This plate ties the heads of a crash cart's four columns and carries what sits there. Datum: cart centre at the column heads; x right, y rear, z up, mm.

- Columns: 40 square at (±277, ±200); M6 threads at (±290, ±187) and (±264, ±213).
- Worktop: 4.2 screws from below at x 0 and ±240, y ±130.
- Two upright 19 tubes at (±277, 200), which run down to z −70 inside the columns, where ribs steady them; one brings 35 N m.
- Right wall: tabs 30 x 4 at (277, ±70).
- Shelf slides, 45 high, against faces at y ±178: M4 at x −217 and 39, z −43.
- Lock: 6 square rod at x 228, z −40, with an 11 journal at the rear; M4 guide screws at the rear, x 216 and 238, z −57; a bar at x 200 pushes forward on the rear face, y 180, with up to 150 N.
- Fascia: M4 from the front at x ±249, z −53.5.

Drawers start at z −86. Worktop load 20 kg. 3,000 a year.

Everything hangs on one flat plate and two upright faces, so a single sheet with two bends does it: mild steel S235, 2 mm, laser-cut, bent, and zinc plated once the tubes and nuts are welded on. The holes come from one cut.

The front and rear flanges reach down to z −66. That backs the full height of the 45 mm shelf slides, which end at z −65.5, and stays 20 mm above the drawers. Side bands 40 mm wide and 442 mm long lie on the column heads.

The middle is cut out by 466 x 240 mm, which saves about 1.75 kg and leaves a frame under the worktop's screws. Each flange also has a window of 120 x 36 mm.

The tubes pass through 19.4 mm holes and are welded in. Their lower ends bear on the columns' ribs 70 mm down, so the 35 N m reach the sheet mainly as a push of about 500 N in its own plane; 2 mm sheet alone could not hold them. At the rear an 11.5 mm hole is the bearing for the lock's journal; at the front a 9 mm hole centres the square rod, which is 8.5 mm across corners. Two 6 mm holes locate weld nuts for the fascia.

CAD program (CadQuery, mm):

```python
"""Deck."""

import cadquery as cq

SHEET = 2
PANEL = 4
BEND_R = 2
SIDES = (-1, 1)
CORNERS = ((-1, -1), (1, -1), (-1, 1), (1, 1))
COL, COL_X, COL_Y = 40, 277, 200
DECK_Z = 897
PORTS = ((13, -13), (-13, 13))
BOLTS = [(sx * (COL_X + u), sy * (COL_Y + v)) for sx, sy in CORNERS for u, v in PORTS]
TAB_Y = 70
TAB_W = 30
CARRIER_X = COL_X - COL / 2 - SHEET
DECK_Y, DECK_FLANGE = COL_Y - COL / 2, 66  # steel deck under the top
TOP_FIX_X, TOP_FIX_Y = 240, 130
TOP_FIX = [(k * TOP_FIX_X, s * TOP_FIX_Y) for k in (-1, 0, 1) for s in SIDES]
SLIDE_FIX = (67, 323)
FASCIA_Z = 854.5
COVER_X = 249
WELL_DOWN = 11
PILOT_D = 6
LOCK_X = 228
LOCK_Z = 857
ROD = 6
JOURNAL_D = 11
GUIDE_X = (216, 238)
GUIDE_Z = 840
SHELF_SLIDE_Z = 854
SHELF_SLIDE_X = -284
SOCKET_D = 19

DECK_HOLES = ([(SHELF_SLIDE_X + u, s, SHELF_SLIDE_Z, 4.5) for u in SLIDE_FIX for s in SIDES] + [(x, 1, GUIDE_Z, 4.5) for x in GUIDE_X]
              + [(s * COVER_X, -1, FASCIA_Z - WELL_DOWN, PILOT_D) for s in SIDES]
              + [(LOCK_X, 1, LOCK_Z, JOURNAL_D + 0.5), (LOCK_X, -1, LOCK_Z, 1.5 * ROD)])  # the front one centres the rod for the lock


def block(width, height, r):
    """A block that stands on the flange ends, its long top edges rounded."""
    return (
        cq.Workplane("XY", origin=(0, 0, -DECK_FLANGE))
        .box(2 * CARRIER_X, width, height, centered=(True, True, False))
        .edges("|X and >Z")
        .fillet(r)
    )


deck = block(2 * DECK_Y, DECK_FLANGE + SHEET, BEND_R + SHEET).cut(block(2 * (DECK_Y - SHEET), DECK_FLANGE, BEND_R))
deck = deck.union(cq.Workplane("XY").rect(2 * COL_X, 2 * DECK_Y - 16).extrude(SHEET))

# side bands that lie on the columns
bands = (
    cq.Workplane("XY")
    .rarray(2 * COL_X + 1, 1, 2, 1)
    .rect(COL, 2 * COL_Y + COL + 2)
    .extrude(SHEET)
    .edges("|Z")
    .fillet(7)
)
deck = deck.union(bands)

opening = (
    cq.Workplane("XY")
    .rect(2 * TOP_FIX_X - 14, 2 * TOP_FIX_Y - 20)
    .extrude(SHEET)
    .edges("|Z")
    .fillet(20)
)
tabs = (
    cq.Workplane("XY")
    .pushPoints([(COL_X, s * TAB_Y) for s in SIDES])
    .rect(PANEL + 0.6, TAB_W + 2)
    .extrude(SHEET)
)
deck = deck.cut(opening).cut(tabs)
for d, places in ((6.6, BOLTS), (4.5, TOP_FIX), (SOCKET_D + 0.4, [(s * COL_X, COL_Y) for s in SIDES])):
    deck = deck.cut(cq.Workplane("XY").pushPoints(places).circle(d / 2).extrude(SHEET))

# window in each flange, between the slide and the lock
window = (
    cq.Workplane("XZ")
    .center(132, -DECK_FLANGE / 2)
    .rect(120, 36)
    .extrude(DECK_Y, both=True)
    .edges("|Y")
    .fillet(10)
)
deck = deck.cut(window)

for x, s, z, d in DECK_HOLES:
    deck = deck.cut(cq.Workplane("XZ", origin=(x, s * DECK_Y, z - DECK_Z)).circle(d / 2).extrude(s * SHEET))

result = deck
```
